- Rear upright of a three-tray robot; two per robot, 400 a year.
- Stands on a 5 mm deck, held by one M8 x 25 screw from below. Heights are from the deck's top.
- Trays: steel bars lie against the post's front face. Two M6 screws per tray pass through the post from behind, 11.5 each side of its middle, at heights 14, 394 and 774.
- The screws run in steel sleeves of 8 outside diameter, as long as the post is deep.
- Load: 500 N downward, and 50 N sideways at the top tray.
- Room: 38 wide and 33 deep; tray walls run close round it.
- The top tray's pan lies at height 781.5, with a 1.5 cap between.
- Visible, wiped daily, no sharp edges.

A section that repeats over 780 mm, with a thread needed in its end, suits an extrusion. I draw one in 6063-T6: 35 x 30, corners R4, walls 2.5. A central rib carries a 16 mm boss with a 6.8 port. The port is tapped M8, 24 deep, at the foot, so no end plate has to be welded on.

The sideways push gives 50 × 760 = 38 N m at the lowest screw holes. The holes also cut 0.6 into each side wall, and about 1,800 mm³ remains there, so the stress is about 21 MPa, far below the alloy's yield.

The tray screws cross the hollow cells on either side of the boss. Their 8.2 holes take the steel sleeves, which carry the clamping force so that the walls do not cave in. The post is sawn to 780, which leaves exactly the cap's 1.5 under the pan. After drilling it is powder coated.

The part in CadQuery (millimetres):

```python
"""Post."""

import math

import cadquery as cq

SIDES = (1, -1)  # left (+x), right (-x)
SLIT_TOP = 226
DECK_T, BAND_T = 5, 1.5
DECK_Z = SLIT_TOP + BAND_T
DECK_TOP = DECK_Z + DECK_T
PROFILE_WALL = 2.5
PORT_D = 6.8
PORT_BOSS = 16
PORT_THREAD = 24
TRAY_PITCH = 380
TRAY_LOW = 238
TRAY_Z = [TRAY_LOW + k * TRAY_PITCH for k in range(3)]
TRAY_SHEET = 1
RAIL_H = 15
TRAY_SCREW_Z = TRAY_SHEET + RAIL_H / 2
SLEEVE_HOLE = 8.2
PAN_Z = TRAY_SHEET + RAIL_H
POST = (35, 30)
POST_R = 4
POST_SCREW_X = 11.5
POST_CAP_T = 1.5
POST_TOP = TRAY_Z[2] + PAN_Z - POST_CAP_T


def profile_cells(w, h, length):
    """The two hollows of an upright's extrusion, beside its screw port."""
    x0, x1 = PROFILE_WALL / 2, w / 2 - PROFILE_WALL
    y1 = h / 2 - PROFILE_WALL
    boss_r = PORT_BOSS / 2
    boss_y = math.sqrt(boss_r**2 - x0**2)
    cell = (
        cq.Workplane("XY")
        .moveTo(x0, boss_y)
        .lineTo(x0, y1)
        .lineTo(x1, y1)
        .lineTo(x1, -y1)
        .lineTo(x0, -y1)
        .lineTo(x0, -boss_y)
        .threePointArc((boss_r, 0), (x0, boss_y))
        .close()
        .extrude(length)
        .edges("|Z")
        .fillet(1)
    )
    return cell.mirror("YZ", union=True)


def sleeve_spots(screw_x):
    return [(s * screw_x, z + TRAY_SCREW_Z - DECK_TOP) for z in TRAY_Z for s in SIDES]


def upright(w, h, r, length, screw_x):
    bar = cq.Workplane("XY").rect(w, h).extrude(length).edges("|Z").fillet(r)
    port = cq.Workplane("XY").circle(PORT_D / 2).extrude(length)
    thread = cq.Workplane("XY").circle(8 / 2).extrude(PORT_THREAD)
    sleeves = (
        cq.Workplane("XZ")
        .pushPoints(sleeve_spots(screw_x))
        .circle(SLEEVE_HOLE / 2)
        .extrude(h / 2, both=True)
    )
    return bar.cut(profile_cells(w, h, length)).cut(port).cut(thread).cut(sleeves)


result = upright(*POST, POST_R, POST_TOP - DECK_TOP, POST_SCREW_X)
```
